Design the left side of a survey drone's fuselage, up to the centre plane, where it is bonded to the right side. It gives the outer shape and seats four frames.

y runs aft, z up from the floor. Outer half width / bottom / top:
- y −644: 5 / 296 / 306
- −580: 70 / 239 / 382
- −440: 106 / 208 / 442
- −200: 120 / 194 / 474
- 80: 113 / 198 / 459
- 400: 82 / 231 / 417

The tail cone butts on at y 515, over a sleeve that laps 8 mm inside this side. A strap 16 mm wide, bonded inside, backs the centre seam along the keel. Frames start at y −368, −164, −56 and 175.

Openings in side view (y, z):
- hatch, above (−508, 378) to (−183, 387), widening to y −618 and −135 at z 500
- wing roots, above z 402, y −188 to 432
- belly panel, below (−152, 228) to (166, 260)
- cooler panel, below (205, 222) to (335, 238)

A 7 mm pitot tube enters the nose at z 301, its tip pointing 4° down. Rain gets in. Air load stays under 1 kPa. 120 a year.

A shell 1.16 m long with smooth double curvature, 120 times a year, suits vacuum forming. Splitting it on the centre plane lets it off a simple form, since the section narrows steadily from its widest line to the seam above and below.

The sheet is 1.6 mm ASA and draws down to about 1.2 mm. That is enough for the air load, because the frames hold the section.

The four openings are routed afterwards from the side, so one form serves. The narrowest side band left between the wing roots and the belly panel is about 143 mm high, and it ties front to rear. Most opening corners are rounded, at 12 to 22 mm, so that cracks don't start there.

The edge stops 0.075 mm short of the centre plane, half of the seam's bond line. A 4 mm drain at y −175 sits at the lowest part of the room ahead of the belly panel. Half of the pitot's 7.2 mm hole lies in this side.

The model, in CadQuery:

```python
"""Left hull."""

import math
import cadquery as cq

GLUE = 0.1  # bond line
BUTT = 0.15  # bond line between formed shells
SEAM = 0.4  # half of the gap round a hatch
BODY_ROWS = [  # y, half width, bottom, top, widest line, fullness above, fullness below
    (-644, 5, 296, 306, 301, 2, 2), (-642, 15, 287, 316, 301, 2, 2), (-635, 29, 275, 331, 302, 2, 2),
    (-617, 49, 258, 354, 305, 2, 2), (-580, 70, 239, 382, 311, 2.1, 2.1), (-520, 90, 222, 415, 320, 2.1, 2.2),
    (-440, 106, 208, 442, 330, 2.2, 2.3), (-340, 116, 199, 462, 341, 2.3, 2.4), (-200, 120, 194, 474, 348, 2.5, 2.6),
    (-60, 118, 195, 473, 351, 2.7, 2.6), (80, 113, 198, 459, 352, 2.8, 2.6), (240, 99, 210, 435, 348, 3, 2.6),
    (400, 82, 231, 417, 338, 2.7, 2.4), (560, 68, 252, 399, 330, 2.4, 2.2), (720, 59, 270, 391, 332, 2.3, 2.2),
    (880, 54, 285, 389, 339, 2.5, 2.3), (1064, 50, 304, 389, 347, 3, 2.8)]
WALL = 1.2
NOSE_Y = BODY_ROWS[0][0]
HULL_END = 515
CONE_END = 845
BACK_SIDE = [(-188, 402, 0), (432, 402, 12), (447, 500, 0), (-188, 500, 0)]  # the hull's cut-outs: y, z, corner radius
BELLY_SIDE = [(-152, 228, 22), (166, 260, 12), (166, 170, 0), (-152, 170, 0)]
COOLER_SIDE = [(205, 222, 12), (335, 238, 12), (335, 170, 0), (205, 170, 0)]
HATCH_SIDE = [(-508, 378, 12), (-183, 387, 14), (-135, 500, 0), (-618, 500, 0)]
DRAIN_D = 4
HULL_DRAIN = (14, -175)
PITOT_D = 7
PITOT_IN = 30


def steps(first, last, count):
    return [first + (last - first) * k / count for k in range(count + 1)]


def between(rows, at):
    """The row at that station, on a fair curve through the given rows."""
    def slope(j, i):
        spans = [(rows[m + 1][0] - rows[m][0], rows[m + 1][i] - rows[m][i]) for m in (j - 1, j) if 0 <= m < len(rows) - 1]
        if spans[0][1] * spans[-1][1] <= 0:
            return 0
        return sum(rise / run ** 2 for run, rise in spans) / sum(1 / run for run, _ in spans)

    k = min(max(sum(r[0] <= at for r in rows) - 1, 0), len(rows) - 2)
    a, b = rows[k], rows[k + 1]
    h = b[0] - a[0]
    t = (at - a[0]) / h
    return [(1 + 2 * t) * (1 - t) ** 2 * a[i] + t * t * (3 - 2 * t) * b[i] + h * t * (1 - t) * ((1 - t) * slope(k, i) - t * slope(k + 1, i)) for i in range(1, len(a))]


def block(x0, x1, y0, y1, z0, z1):
    return cq.Workplane("XY").box(x1 - x0, y1 - y0, z1 - z0, centered=False).translate((x0, y0, z0))


def post(d, x, y, z0, z1):
    return cq.Workplane("XY", origin=(x, y, z0)).circle(d / 2).extrude(z1 - z0)


def side_cutter(corners, grow=0):
    profile = cq.Workplane("YZ", origin=(-150, 0, 0)).polyline([c[:2] for c in corners]).close()
    if grow:
        profile = profile.offset2D(grow, "intersection")
    cutter = profile.extrude(300)
    for y, z, radius in corners:
        if radius:
            cutter = cutter.edges(cq.selectors.NearestToPointSelector((0, y, z))).fillet(radius + grow)
    return cutter


def hull_point(rows, y, angle):
    half, bottom, top, mid, above, below = between(rows, y)
    c, s = math.cos(math.radians(angle)), math.sin(math.radians(angle))
    high, n = (top - mid, above) if s > 0 else (mid - bottom, below)
    r = (abs(c) ** n + abs(s) ** n) ** (-1 / n)
    return cq.Vector(half * r * c, y, mid + high * r * s)


def hull_normal(rows, y, angle):
    along = hull_point(rows, y + 0.1, angle) - hull_point(rows, y - 0.1, angle)
    return along.cross(hull_point(rows, y, angle + 0.1) - hull_point(rows, y, angle - 0.1)).normalized()


def hull_inside(rows, y, angle, inset):
    n = hull_normal(rows, y, angle)
    return hull_point(rows, y, angle) - cq.Vector(n.x, 0, n.z) * (inset / (1 - n.y ** 2))


def hull_section(rows, y, inset=0):
    """The outline across y, so deep under the outer face."""
    edges = []
    for start in (0, 180):
        points = [hull_inside(rows, y, a, inset) for a in steps(start, start + 180, 12)]
        rise = cq.Vector(0, 0, (points[6].z - points[0].z) * math.pi / 12)
        edges.append(cq.Edge.makeSpline(points, tangents=[rise, rise * -1], parameters=list(range(13)), scale=False))
    return cq.Wire.assembleEdges(edges)


def hull(rows, stations, inset=0):
    return cq.Workplane(obj=cq.Solid.makeLoft([hull_section(rows, y, inset) for y in stations]))


def drain(x, y):
    return post(DRAIN_D, x, y, 180, 210)


HULL_STATIONS = [NOSE_Y + r * r for r in steps(0, 15, 17)] + steps(NOSE_Y + 225, CONE_END + 40, 60)[1:]
ROOM_STATIONS = [NOSE_Y + WALL + GLUE] + HULL_STATIONS[2:]
PITOT_HOLE = (
    post(PITOT_D + 2 * GLUE, 0, 0, -PITOT_IN, 5)
    .rotate((0, 0, 0), (1, 0, 0), 94)
    .translate((0, NOSE_Y, 301))
)


def shell_half(y0, y1):
    """A length of the formed left side, which gives both the hull and the cone."""
    return (
        hull(BODY_ROWS, HULL_STATIONS)
        .cut(hull(BODY_ROWS, ROOM_STATIONS, WALL))
        .intersect(block(BUTT / 2, 150, y0, y1, 150, 500))
    )


result = (
    shell_half(NOSE_Y - 1, HULL_END - BUTT / 2)
    .cut(PITOT_HOLE)
    .cut(drain(*HULL_DRAIN))
    .cut(side_cutter(HATCH_SIDE, SEAM).union(side_cutter(BACK_SIDE)))
    .cut(side_cutter(BELLY_SIDE))
    .cut(side_cutter(COOLER_SIDE))
)
```
